A balance spring lifts the upright slide of a robot. To stay stretched at the top of the stroke, it must be hooked well below the carriage. We need the piece that reaches down there.

Datum: the carriage's centre; x points down, y to the side (mm).
- The carriage offers a flat face with M3 threads at x = 18 and 26, y = 16.
- The spring's post has an M4 stud and stands at x = 111, y = 14.5, on the face away from the carriage. The spring pulls up along x with up to 21 N, 10 above that face.
- A belt wheel, 22 across and centred on y = 0, passes 4.4 below the plane of the carriage's face.
- With the carriage's bumper fully squeezed, the housing's end cap comes to x = 118.1.

The piece moves with the slide at 350 mm/s. Yearly number: 600.

The pull is small but off-centre. It acts 11 from the middle of a 2 mm strip, which makes 231 N mm of bending. A strip 12 wide, less the 4.5 hole for the post, has 5 mm³, so the stress is about 46 MPa. Mild steel DC01 takes that easily. Over the 85 between the last screw and the post it bends by M L² / 2 E I = 0.5 mm.

All holes lie in one plane, so a flat, laser-cut strip is enough, zinc-plated against rust.

The length is set at its lower end. The strip stops 6 beyond the post, at x = 117, which leaves 1.1 to the end cap even with the bumper fully squeezed. At the top it starts 6 above the first screw, so it is 105 long. The corners are rounded by 2.

The part in CadQuery (millimetres):

```python
"""Spring arm. Hangs from the Z carriage, so that the spring is long enough to pull at the top of the stroke; it stays clear of the bottom cap while the lower bumper gives"""

import cadquery as cq

CLEAR = {3: 3.4, 4: 4.5, 5: 5.5, 6: 6.6, 8: 9}
SHEET = 2
SPRING_X = 111
SPRING_Y = 14.5
ARM_W = 12
ARM_SCREWS = [(18, 16), (26, 16)]

x0 = ARM_SCREWS[0][0] - ARM_W / 2
x1 = SPRING_X + ARM_W / 2

arm = (
    cq.Workplane("XY")
    .center((x0 + x1) / 2, SPRING_Y)
    .rect(x1 - x0, ARM_W)
    .extrude(SHEET)
    .edges("|Z")
    .fillet(2)
)
screws = cq.Workplane("XY").pushPoints(ARM_SCREWS).circle(CLEAR[3] / 2).extrude(SHEET)
spring = cq.Workplane("XY").center(SPRING_X, SPRING_Y).circle(CLEAR[4] / 2).extrude(SHEET)

result = arm.cut(screws).cut(spring)
```
